Inside the soft stirrup of a load-carrying leg frame there has to be something stiff that takes the leg's load from the ankle, beside the boot, to the ground. Take the ankle's roll axis as datum, a 6 mm fore-and-aft pin. The ankle block above it has a flat underside 8 mm below the axis, 23 mm wide and 32 mm long, with a pocket 14.4 mm long and 18.8 mm wide that rises to 6 mm above the axis. The foot rolls 15° each way and must stop there.

The boot's side lies 16 mm inward of the axis and the middle of its heel 63.5 mm inward. Between boot sole and ground, from 67.5 to 75.5 mm below the axis, is room for this piece and its moulded elastic cover, which must not peel off. With the frame's own weight, each leg brings 410 N in walking and 574 N at rest, and the heel may stand on a stone. We need 600 a year, for wet and muddy ground.

The worst case is a stone under the heel's middle with the post in the air. The load then bends the foot with a moment that grows from the post to the stone: 574 × 0.0635 = 36 N·m. So the foot widens on its way, from 18 mm at the post to about 44 mm under the heel. At 4.5 mm thick it has 149 mm³ there, which gives about 245 MPa at rest and about 175 in walking. Milled 7075 carries that and leaves room for the cover above and below. The foot under the heel also lets the wearer's weight keep the post upright.

At the top a lug 10 mm wide takes the roll pin. The shoulders beside it slope by 15°, so the block's flat underside lands on them at each end of the roll.

The post is 11 × 18 mm. Three 11 mm holes through it let the cover's plastic flow through and lock, and they save weight too.

The model, in build123d:

```python
"""Stirrup core."""

from functools import cache
from math import atan2, copysign, cos, radians, sin, tan
from build123d import *

ROLL = 15
ROLL_D = 6
ANKLE_FOOT = 8
CORE_LUG, CORE_FLANGE, CORE_POST, CORE_KEYS = (5, 7), (11.5, 15, -15.5), (-11, 0, 9, -73), (11, -26, -41, -56)  # post and keying holes
CORE_FOOT, CORE_FLARE = (-82, 4.5, 6), (-18, 23.5, 10)  # its toe, thickness and root; where it starts to widen, half its width under the heel and at the toe
HEEL_X = -63.5
TOP, SIDE, REAR = Plane.XY, Plane.YZ, Plane.XZ  # outlines in (x, y), (y, z) and (x, z); they grow along +z, +x and -y
CUT, KEEP = Mode.SUBTRACT, Mode.INTERSECT


def outline(corners, inset=0.0):
    """A face through corners (u, v) or (u, v, radius), moved in by inset."""
    points = [Vector(*c[:2]) for c in corners]
    if sum(a.cross(b).Z for a, b in zip(points, points[1:] + points[:1])) < 0:
        return outline(corners[::-1], inset)
    marks = []
    for k, (p, corner) in enumerate(zip(points, corners)):
        a, b = (p - points[k - 1]).normalized(), (points[(k + 1) % len(points)] - p).normalized()
        turn = atan2(a.cross(b).Z, a.dot(b))
        inward = Vector(-a.Y - b.Y, a.X + b.X).normalized()
        p = p + inward * (inset / cos(turn / 2))
        r = corner[2] - copysign(1, turn) * inset if len(corner) > 2 and corner[2] and abs(turn) > 1e-6 else 0
        back = r * tan(abs(turn) / 2)
        marks.append((p - a * back, p + inward * copysign(r / cos(turn / 2) - r, turn), p + b * back))
    edges = []
    for (start, middle, end), following in zip(marks, marks[1:] + marks[:1]):
        if (end - start).length > 1e-6:
            edges.append(Edge.make_three_point_arc(start, middle, end))
        if (following[0] - end).length > 1e-6:
            edges.append(Edge.make_line(end, following[0]))
    return Face(Wire(edges))


def both(half):
    """A half outline and its mirror image across u = 0."""
    return [*half, *[(-c[0], *c[1:]) for c in half[::-1] if c[0]]]


def flipped(corners, sign=-1):
    return [(sign * c[0], *c[1:]) for c in corners]


def tapering(corners, plane, start, end, draft):
    return Solid.make_loft([plane.offset(at) * outline(corners, abs(at - start) * tan(radians(draft))).outer_wire() for at in (start, end)], ruled=True)


def pad(corners, plane, start, end, draft=0.0, mode=Mode.ADD):
    """Extrudes an outline from start to end along the plane's normal; with draft it narrows on the way."""
    if draft:
        add(tapering(corners, plane, start, end, draft), mode=mode)
    else:
        extrude(plane.offset(start) * outline(corners), abs(end - start), dir=plane.z_dir * copysign(1, end - start), mode=mode)


def spin(profile, plane=TOP, at=(0, 0), mode=Mode.ADD):
    """Revolves a profile of (radius, height) about the plane's normal through at, which may be a list of places."""
    solid = Solid.revolve(REAR * outline(profile), 360, Axis.Z)
    add([plane * Pos(place) * solid for place in (at if isinstance(at, list) else [at])], mode=mode)


def hole(plane, at, d, start, end, lead=0.0, draft=0.0, point=False):
    """A hole with a lead-in chamfer at start; a blind drilled one ends in the drill's point."""
    way, r = copysign(1, end - start), d / 2
    mouth = [(r + lead, start), (r, start + way * lead)] if lead else [(r, start)]
    spin([(0, start), *mouth, (r - abs(end - start) * tan(radians(draft)), end), (0, end + way * r * tan(radians(20)) * point)], plane, at, CUT)


@cache
def make_stirrup_core():
    """The block's foot lands on its roof at each end of the roll. It runs on under the heel, whose weight keeps the post upright.
    The foot widens as its moment grows: with the heel's middle on a stone and the post in the air, the 410 N of walking give 26 N m and 175 MPa."""
    (lug, lug_y), (x, y, under), (x0, x1, post_y, end), (toe, sole, root), (start, wide, tip) = CORE_LUG, CORE_FLANGE, CORE_POST, CORE_FOOT, CORE_FLARE
    roof = lambda u: -(ANKLE_FOOT + u * sin(radians(ROLL))) / cos(radians(ROLL))
    half = [(x, under), (x, roof(x)), (lug, roof(lug), 2.4), (lug, lug, lug)]
    with BuildPart() as p:
        pad([(x0 - root, end), (x1, end), (x1, under, 2.5), *half, *flipped(half)[::-1], (x0, under), (x0, end + sole, root), (x0 - root, end + sole)], REAR, -y, y)
        side = [(0, end), (post_y, end), (post_y, under), (y, under), (y, roof(lug + 2)), (lug_y, roof(lug + 2)), (lug_y, 10), (0, 10)]
        pad(both(side), SIDE, toe, 20, mode=KEEP)
        pad(even_sides([(x0 - root, post_y), (start, post_y), (HEEL_X, wide, 12), (toe, tip)]), TOP, end, end + sole)
        hole(REAR, (0, 0), ROLL_D + 0.1, y, -y)
        hole(SIDE, [(0, z) for z in CORE_KEYS[1:]], CORE_KEYS[0], x0 - 1, x1 + 1)
    return p.part


def even_sides(half):
    return [*half, *((c[0], -c[1], *c[2:]) for c in half[::-1])]


result = make_stirrup_core()
```
